Inside a mobile robot, a shelf with its computer and two props under the top hatch stand on this part, on the right-hand side. Take x from the robot's middle, y as the distance right of its centre line and z from the floor. The shelf and both props rest at z = 255: props at x = -212 and -81, y = 105, with 100 N on each, and M4 shelf screws at x = -150 and -20, y = 107. Below, there is a base plate at z = 106 with M4 threads at x = -200 and -130, and a wheel box with its top at z = 187 and threads at x = -62 and -22, all at y = 82. On that box a screw head 9.5 mm across stands at x = -32, y = 72.5, and a rib 14 mm high starts at x = -7. A battery needs the space out to y = 45. 200 a year.

The two supports differ in height by 81 mm, so I use one upright web with a foot at each level. The feet fold inward over their threads and the top flange folds outward under the props: a Z in section, from one laser-cut 2 mm sheet of 5052.

The web's outer face is at y = 95, only 10 mm from the props' centres. 100 N there bends the flange with 1 N m; if 30 mm of it shares the load, that is 50 MPa, well within 5052-H32.

Between and beyond the feet the web's lower edge is at z = 203, which clears the rib by 2 mm. A half-round notch, 13 mm across, in the front foot's inner edge clears the screw head. Windows lighten the web and leave 25 mm of metal at each side of the rear leg. Holes of 5.2 mm for the M4 screws allow for the welded wheel box, and the flange takes clinch nuts for the shelf.

The part in FreeCAD (millimetres):

```python
"""Frame right. Here x points forward, y left and z up from the floor, so this part lies at negative y: it is drawn as the left one and mirrored."""

import math

import FreeCAD as App
import Part
from FreeCAD import Vector

WIDTH = 360
HEIGHT = 358
SHEET = 2
SIDE = WIDTH / 2
BASE_TOP = 106
WHEEL_X = 8
HOUSING_TOP = 187
RIB_H = 14
SLIDE_Y = 72.5
ROD_X = 40
FRAME_Y, FRAME_X, FRAME_TOP, FRAME_LEG = 95, (-222, 10), 255, 22
FRAME_FOOT_Y, FRAME_REAR_FOOT, FRAME_FRONT_FOOT = 82, (-222, -112), (-80, -12)
FRAME_BASE_X, FRAME_HOUSING_X = (-200, -130), (30, 70)  # the latter from the wheel's middle
POST_Y = 105
SHELF_SCREW_X = (-150, -20)
WIDE = {3: 4, 4: 5.2, 5: 6.2, 6: 7}  # clearance holes that meet a weldment
CLINCH = {3: (4.2, 6.3, 1.5), 4: (5.4, 7.9, 2), 5: (6.4, 8.7, 2), 6: (8.7, 11, 4)}  # shank, body, height


def pair(half, middle=0):
    return middle - half, middle + half


def grid(xs, ys):
    return [(x, y) for x in xs for y in ys]


def outline(corners):
    """A flat face from its corners, each a point and a radius (0 for a sharp one)."""
    bends = []
    for i, (p, r) in enumerate(corners):
        if not r:
            bends.append((p, None, p))
            continue
        back = (corners[i - 1][0] - p).normalize()
        ahead = (corners[(i + 1) % len(corners)][0] - p).normalize()
        half = back.getAngle(ahead) / 2
        reach = r / math.tan(half)
        middle = p + (back + ahead).normalize() * (r / math.sin(half) - r)
        bends.append((p + back * reach, middle, p + ahead * reach))
    edges = []
    for (start, middle, end), following in zip(bends, bends[1:] + bends[:1]):
        if middle:
            edges.append(Part.Arc(start, middle, end).toShape())
        edges.append(Part.LineSegment(end, following[0]).toShape())
    return Part.Face(Part.Wire(edges))


def strip(x, points, t):
    """The section of a folded sheet, at x. The points (y, z) follow one face, the metal lies to their left, and the inside radius is t."""
    near = [Vector(x, y, z) for y, z in points]
    ways = [(b - a).normalize() for a, b in zip(near, near[1:])]
    lefts = [Vector(0, -w.z, w.y) for w in ways]
    far = [p + (a + b) * (t / (1 + a.dot(b))) for p, a, b in zip(near, lefts[:1] + lefts, lefts + lefts[-1:])]
    near_r, far_r = [0], [0]
    for a, b in zip(ways, ways[1:]):
        left_turn = a.cross(b).x > 0
        near_r.append(2 * t if left_turn else t)
        far_r.append(t if left_turn else 2 * t)
    near_r.append(0)
    far_r.append(0)
    return outline(list(zip(near, near_r)) + list(zip(far, far_r))[::-1])


def window(x, z, width, height, r):
    """A cutter with rounded corners, along y from the middle to the side."""
    (x0, x1), (z0, z1) = pair(width / 2, x), pair(height / 2, z)
    corners = [(x0, z0), (x0, z1), (x1, z1), (x1, z0)]
    return outline([(Vector(a, 0, b), r) for a, b in corners]).extrude(Vector(0, SIDE, 0))


FRAME_BASE_SCREWS = grid(FRAME_BASE_X, pair(FRAME_FOOT_Y))
FRAME_HOUSING_SCREWS = grid([WHEEL_X - x for x in FRAME_HOUSING_X], pair(FRAME_FOOT_Y))
SHELF_SCREWS = grid(SHELF_SCREW_X, pair(POST_Y + 2))


def make_frame_left():
    """Stands on the base plate and on a drive housing, and carries the shelf; the hatch's posts stand on its top flange."""
    low, out, inner = HOUSING_TOP + RIB_H + 2, FRAME_Y + FRAME_LEG, FRAME_Y - FRAME_LEG
    top = strip(FRAME_X[0], [(FRAME_Y, low), (FRAME_Y, FRAME_TOP - SHEET), (out, FRAME_TOP - SHEET)], SHEET)
    frame = top.extrude(Vector(FRAME_X[1] - FRAME_X[0], 0, 0))
    for (start, end), z in ((FRAME_REAR_FOOT, BASE_TOP), (FRAME_FRONT_FOOT, HOUSING_TOP)):
        foot = strip(start, [(inner, z), (FRAME_Y, z), (FRAME_Y, low + SHEET)], SHEET)
        frame = frame.fuse(foot.extrude(Vector(end - start, 0, 0)))
    frame = frame.removeSplitter()

    cutters = [
        window(sum(FRAME_REAR_FOOT) / 2, (BASE_TOP + FRAME_TOP) / 2, 60, 96, 10),
        window(sum(FRAME_FRONT_FOOT) / 2, (HOUSING_TOP + FRAME_TOP) / 2, 44, 28, 10),
    ]
    for points, d in ((FRAME_BASE_SCREWS + FRAME_HOUSING_SCREWS, WIDE[4]), ([(WHEEL_X - ROD_X, SLIDE_Y)], 13), (SHELF_SCREWS, CLINCH[4][0])):  # 13 clears a rod's screw
        for x, y in points:
            if y > 0:
                cutters.append(Part.makeCylinder(d / 2, HEIGHT, Vector(x, y, FRAME_TOP - HEIGHT)))
    for cutter in cutters:
        frame = frame.cut(cutter)
    return frame.removeSplitter()


result = make_frame_left().mirror(Vector(0, 0, 0), Vector(0, 1, 0))
Part.show(result)
```
